Design the left wall of a gel imager's dark cabinet. Coordinates: x forward from a line 152 mm ahead of the instrument's rear face, z up from the bench. The cabinet's other panels are 1.21 mm steel and end 134.8 mm from the middle plane. Their outside runs from the back at x = -127 along the roof at z = 446 to x = 50, round a brow of about 160 mm radius (corner at 120, 405) to (132, 325), in to (111, 325), and down the leaning door frame to (129, 97). The wall stands on a deck at z = 97 with M4 threads at x = -75 and 95, 151 mm from the middle. It carries one pivot of a 1.5 kg drop-down door, a 6 mm shoulder at (144.1, 109.2), and a light board on two M3 points at x = -47 and 53, z = 150. An outer cover is screwed on from inside at (-105, 130), (-105, 385), (50, 315) and (85, 130). No light may enter. We build 300 a year.

One laser-cut sheet of 1.21 mm DC01 with a single bend does the job, and welds to neighbours of the same thickness. Its edge follows the outside of roof, brow and door frame, so those panels butt against its inner face and the seam can be closed all along.

The foot turns outward, 22 mm wide. Its two screws are then driven from above, outside the dark chamber, and the outer cover hides them.

At the front a small ear reaches past the door frame to hold the pivot. It extends 8 mm beyond the pivot's centre, which leaves almost 5 mm of steel round the 6.3 mm hole. The hole gives the 6 mm shoulder about 0.3 mm of play, which leaves room for the coat.

Two 4.2 mm holes take clinched standoffs for the light board, and four 4 mm holes pass the cover's screws. All of these are filled once the cabinet is assembled, so no light gets in. Edges are brushed 0.3 mm.

CAD program (build123d, mm):

```python
"""Left side."""

from math import radians, tan
from build123d import *

T = 1.21
BEND = 1.5
EDGE_BREAK = 0.3  # brushed on the panels whose cut edges a hand meets
M4_CLEAR = 4.5
M3_CLINCH = 4.2
SIDES = (-1, 1)
DECK = 97
BASE_FRONT = 129
SIDE, BACK, ROOF, LINTEL, FOOT = 136, -127, 446, 325, 22
INSIDE = SIDE - T
BROW = [(132, LINTEL), (120, 405, 160), (50, ROOF)]
LEAN = 4.5
FRAME = Pos(BASE_FRONT, 0, DECK) * Rot(0, -LEAN, 0)
FRAME_TOP = (BASE_FRONT - (LINTEL - DECK) * tan(radians(LEAN)), LINTEL)
LIGHT_Z = 150
LIGHT_PITCH = 100
DOOR_HALF = 133.5
PIVOT = (16, 11)
PIVOT_HOLE = 6.3
AXIS = 3
UP = (0, 0, 1)
FORWARD = (1, 0, 0)


def at(x, y, z, way=UP):
    """A place whose z axis points along way: the side of a screw's head."""
    return Plane((x, y, z), z_dir=way).location


FOOT_SCREWS = [at(x, s * (SIDE + 15), DECK + T) for x in (-75, 95) for s in SIDES]
CHEEK_POINTS = [(-105, 130), (-105, 385), (50, 315), (85, 130)]
CHEEK_SCREWS = [at(x, s * INSIDE, z, (0, -s, 0)) for s in SIDES for x, z in CHEEK_POINTS]
PIVOTS = [at(PIVOT[0], s * DOOR_HALF, PIVOT[1], (0, s, 0)) for s in SIDES]
LIGHTS = [Plane((AXIS, s * SIDE, LIGHT_Z), FORWARD, (0, -s, 0)).location for s in SIDES]
LIGHT_HOLES = [Pos(s * LIGHT_PITCH / 2, 0) for s in SIDES]
LIGHT_POSTS = [light * place for light in LIGHTS for place in LIGHT_HOLES]


def folded(plane, points, thick=T, bend=BEND):
    """Section of a bent sheet that lies to the left of points; a third number is that corner's inside radius."""
    radii = []
    for a, b, c in zip(points, points[1:], points[2:]):
        left = (b[0] - a[0]) * (c[1] - b[1]) > (b[1] - a[1]) * (c[0] - b[0])
        radii.append((b[2] if len(b) > 2 else bend) + thick * left)
    with BuildSketch(plane) as section:
        with BuildLine():
            FilletPolyline([point[:2] for point in points], radius=radii)
            offset(amount=thick, side=Side.LEFT)
        make_face()
    return section.sketch


def outline(plane, points):
    """A polygon; a third number rounds that corner."""
    with BuildSketch(plane) as shape:
        Polygon([point[:2] for point in points], align=None)
        for x, y, radius in (point for point in points if len(point) > 2):
            fillet(shape.vertices().sort_by_distance((x, y, 0))[0], radius)
    return shape.sketch


def skin(points):
    """The outer radii of a sheet that is folded along points."""
    return [(x, y, (radius[0] if radius else BEND) + T) for x, y, *radius in points]


def holes(places, d, depth=12):
    with Locations(places):
        Hole(d / 2, depth)


def trim(shape):
    extrude(shape, 600, both=True, mode=Mode.INTERSECT)


def cut_edges(panel):
    """Both rims of a panel's cut faces; round and square holes stay sharp for what is clinched, snapped or welded into them."""
    across = panel.edges().filter_by(lambda edge: abs(edge.length - T) < 0.01)
    cuts = [face.edges() for face in panel.faces() if face.edges() & across and face.area < T * face.outer_wire().length / 2]
    rims = Wire.combine(edge for cut in cuts for edge in cut - across)
    return ShapeList(edge for rim in rims if len({edge.geom_type for edge in rim.edges()}) > 1 for edge in rim.edges())


def make_right_side(brushed=True):
    pivot = (FRAME * Pos(PIVOT[0], 0, PIVOT[1])).position
    ear_low, ear_high, ear_front = pivot.Z - 8, pivot.Z + 8, pivot.X + 8
    edge = [(BASE_FRONT - (z - DECK) * tan(radians(LEAN)), z) for z in (ear_low, ear_high)]
    with BuildPart() as side:
        extrude(folded(Plane.YZ, [(INSIDE, ROOF), (INSIDE, DECK), (SIDE + FOOT, DECK)]), 200, both=True)
        trim(outline(Plane.XZ, [(BACK, DECK), (edge[0][0], DECK), edge[0], (ear_front, ear_low, 7), (ear_front, ear_high, 7), (*edge[1], BEND),
                                (*FRAME_TOP, BEND), BROW[0], *skin([*BROW[1:], (BACK, ROOF)])]))
        holes([FRAME * PIVOTS[1]], PIVOT_HOLE)
        holes(FOOT_SCREWS, M4_CLEAR)
        holes(CHEEK_SCREWS, 4)
        holes(LIGHT_POSTS, M3_CLINCH)
        if brushed:
            chamfer(cut_edges(side), EDGE_BREAK)
    return side.part


brushed = True

result = mirror(make_right_side(brushed), Plane.XZ)
```
